This plate joins two cylinder rods to the front of a sliding table and carries customers' tooling. Datum: back face, centre line, base level.

The table's end is 39 wide, z 18.8 to 29.5, with M4 threads at y ±15, z 24.5. Rods at y ±10, z 8 end in spools, fitted before the plate goes on from above: flange 10 across, 0.2 behind the back face; neck 6.4 across, 3.6 long; head 10 across, 4 long. They must float sideways and together push with 158 N.

A rubber bumper at z 9.5 snaps through a 2 mm web on a 3.5 mm stem with a 4.3 mm barb. Screw heads, 4 across at y ±3.3, z 19.3, come within 1.3 of the back face, and the plate may overrun by 2. Tool threads: M5 at z 24.5 centre, and y ±15, z 15.5. Stay above z 0; 3,000 yearly.

Milled from 7075-T6 flat bar, whose yield is about 1.8 times that of 6061, for tool threads that customers reuse.

The plate is 8 mm thick: a 3.4 mm fork that the spool traps with 0.2 of end play, and a 4.6 mm socket that sinks the head 0.6 below the front. The slots are 7 and 11 wide, which leaves the neck 0.3 each side, and they are open at the bottom so that the plate drops over fitted spools.

The rods push well below the table screws. Prying about the table's top edge puts 158 × 21.3 / 4.8 = 700 N on the two M4 screws, 350 N each, which they hold easily. Their heads sink into 4.3 mm counterbores, clear of tooling.

Two pockets in the back, 5 across and 1 deep, take the neighbouring screw heads during overrun. The lower edge stays 0.5 above the base. Each side also has a shallow round notch.

CAD program (CadQuery, mm):

```python
"""End plate. x = 0 is the front face and x runs rearward, so the brief's datum, the back face, lies at x = 8; y = 0 is the centre line and z = 0 the base level."""

import cadquery as cq

CLEAR = {2: 2.2, 3: 3.4, 4: 4.5}  # clearance holes
M4_CBORE_D = 7.4
EDGE = 0.3  # broken edges and the mouths of holes
BORE_Y = 10
BORE_Z = 8
PLATE_T = 8
TABLE_W = 39
SCREW_H, PLATE_SCREW_Y = 24.5, 15
COVER_SCREW_Y = 3.3
COVER_SCREW_Z = 19.3
PLATE_Z, PLATE_CORNER = (0.5, 29.7), 2.2
NOTCH_H, NOTCH_R, NOTCH_DEEP = 10.8, 3, 0.6
PLATE_CBORE_DEEP, PLATE_CBORE_EDGE = 4.3, 0.2
TOOL_THREADS = [(0, SCREW_H), (-15, 15.5), (15, 15.5)]  # M5
SOCKET_W, BUMPER_Z, BUMPER_CBORE_D = 11, 9.5, 6  # slots for the floating bushings, and the end bumper's hole
SOCKET_DEEP, FORK_W, BUMPER_CBORE_DEEP, BUMPER_HOLE_D = 4.6, 7, 6, 3.5  # their steps
HEAD_ROOM_D, HEAD_ROOM_DEEP = 5, 1  # pockets in its back take the heads of the cover screws when the end bumper is squeezed
SIDES = (-1, 1)
FRONT = cq.Workplane("ZY")  # looks forward; its points are (z, y)
REAR = cq.Workplane("YZ", origin=(PLATE_T, 0, 0))


def both_halves(half):
    """A closed outline from its half on +y."""
    return [*half, *[(-y, z) for y, z in reversed(half)]]


def plate_blank():
    side, (bottom, top) = TABLE_W / 2, PLATE_Z
    notches = (
        cq.Workplane("YZ")
        .pushPoints([(s * (side + NOTCH_R - NOTCH_DEEP), NOTCH_H) for s in SIDES])
        .circle(NOTCH_R)
        .extrude(PLATE_T)
    )
    return (
        cq.Workplane("YZ")
        .polyline(both_halves([(side, bottom), (side, top - PLATE_CORNER), (side - PLATE_CORNER, top)]))
        .close()
        .extrude(PLATE_T)
        .cut(notches)
    )


plate = plate_blank().faces("|X").edges().chamfer(EDGE)

# stepped slots, open at the bottom, drop over the floating bushings
for wide, deep in ((SOCKET_W, SOCKET_DEEP), (FORK_W, PLATE_T)):
    slots = (
        cq.Workplane("YZ")
        .pushPoints([(s * BORE_Y, 0) for s in SIDES])
        .slot2D(2 * BORE_Z + wide, wide, 90)
        .extrude(deep)
    )
    plate = plate.cut(slots)

plate_screws = [(SCREW_H, s * PLATE_SCREW_Y) for s in SIDES]
plate = (
    plate.copyWorkplane(FRONT)
    .pushPoints(plate_screws)
    .cboreHole(CLEAR[4], M4_CBORE_D, PLATE_CBORE_DEEP)
    .pushPoints(plate_screws)
    .cskHole(M4_CBORE_D, M4_CBORE_D + 2 * PLATE_CBORE_EDGE, 90, PLATE_CBORE_DEEP)
    .pushPoints([(z, y) for y, z in TOOL_THREADS])
    .cskHole(5, 5 + 2 * EDGE, 90)
    .pushPoints([(BUMPER_Z, 0)])
    .cskHole(BUMPER_CBORE_D, BUMPER_CBORE_D + 2 * EDGE, 90, BUMPER_CBORE_DEEP)
    .pushPoints([(BUMPER_Z, 0)])
    .hole(BUMPER_HOLE_D)
    .copyWorkplane(REAR)
    .pushPoints([(s * COVER_SCREW_Y, COVER_SCREW_Z) for s in SIDES])
    .hole(HEAD_ROOM_D, HEAD_ROOM_DEEP)
)

result = plate
```
